For the gear room of a robot elbow, 200 a year: an intermediate gear between a motor pinion and a wheel that are too far apart to mesh.

It turns on a fixed, hardened pin of 15 mm. Endways it has 24.8 mm between the pin's 26 mm head, which is the datum, and a machined aluminium face. The wheel has 76 teeth of module 2, lies 1.3 to 17.3 mm from the head, and its axis is 108 mm away. The pinion has 36 teeth, lies at 0.3 to 18.3 mm, and is 68 mm away on the opposite side.

The wheel takes 43 N m at peak, in both directions. The intermediate gear then turns at up to 3,850 rpm in grease.

Both axis distances call for 32 teeth of module 2. With the three axes in line, the two tooth forces add up on the pin: 43 / 0.076 = 570 N each, 1.14 kN together. At 3,850 rpm I want rolling contact, and a drawn-cup needle bearing of 15 x 21 x 16 mm fits between pin and teeth. The bore is 20.98 mm, so that the cup is held by its press fit.

The teeth are 18 mm wide and cover the wheel's 16 mm with 1 mm to spare at each end. The needles sit centrally under them, so the load does not tilt the gear. A 32 mm hub fills the rest of the room up to the aluminium face and leaves 0.3 mm of play at each end.

Every tooth is loaded on both flanks in each turn. 16MnCr5, hobbed and case-hardened, takes that; bore and teeth are finished after hardening.

The model, in FreeCAD:

```python
"""J4 idler, the intermediate gear. Its axis is z; the face of the pin's head lies at z = 66.7, and the aluminium face at z = 91.5."""

import FreeCAD as App
import Part
from FreeCAD import Vector
from math import acos, cos, degrees, pi, radians, sin, tan

SKIM = 1.5
LEAD_IN = 0.4
TIGHT = 0.02
BACKLASH = 0.1
GEAR_ROOM_FRONT = 90
WRIST_MODULE = 2  # of the gears
IDLER = (WRIST_MODULE, 32, 67, 85)  # module, teeth, start, end
IDLER_FACE = GEAR_ROOM_FRONT + SKIM
IDLER_PLAY = 0.3
IDLER_HUB = 32
NEEDLE = (15, 21, 16)


def polar(radius, angle, z):
    return Vector(radius * cos(radians(angle)), radius * sin(radians(angle)), z)


def spline(points):
    curve = Part.BSplineCurve()
    curve.interpolate(points)
    return curve.toShape()


def gap_flank(module, teeth, backlash=BACKLASH, heights=(-1.25, -0.95, -0.5, 0, 0.5, 1)):
    """(radius, angle from the middle of a gap) up one involute flank, 20 degrees pressure angle."""
    r, pressure = module * teeth / 2, radians(20)

    def angle(at):
        roll = acos(min(1, r * cos(pressure) / at))
        return (pi * module / 2 + backlash) / (2 * r) - tan(pressure) + pressure + tan(roll) - roll
    fillet_widths = {-1.25: 0.3, -0.95: 0.55}
    return [(at, min(angle(at), fillet_widths.get(k, 2) * module / at)) for k in heights for at in [r + k * module]]


def gear_body(module, teeth, start, end):
    """A spur gear with a tooth on +x."""
    flank, step = gap_flank(module, teeth), 360 / teeth
    rise, fall = ([polar(r, side * (step / 2 - degrees(a)), start) for r, a in flank] for side in (-1, 1))
    tooth = [spline(rise),
             Part.Arc(rise[-1], polar(flank[-1][0], 0, start), fall[-1]).toShape(),
             spline(fall[::-1]),
             Part.LineSegment(fall[0], polar(flank[0][0], step / 2 + degrees(flank[0][1]), start)).toShape()]
    rim = Part.Wire([edge.rotated(Vector(0, 0, 0), Vector(0, 0, 1), k * step) for k in range(teeth) for edge in tooth])
    return Part.Face(rim).extrude(Vector(0, 0, end - start))


def make_j4_idler():
    start, end = IDLER[2:]
    top = IDLER_FACE - IDLER_PLAY
    hub = Part.makeCylinder(IDLER_HUB / 2, top - end, Vector(0, 0, end))
    bore = Part.makeCylinder((NEEDLE[1] - TIGHT) / 2, top - start, Vector(0, 0, start))
    gear = gear_body(*IDLER).fuse(hub).cut(bore).removeSplitter()
    # both ends of the bore and the hub's outer edge
    rims = [e for e in gear.Edges
            if len(e.Vertexes) == 1 and abs(e.CenterOfMass.z - end) > 0.01]
    return gear.makeChamfer(LEAD_IN, rims)


result = make_j4_idler()
Part.show(result)
```
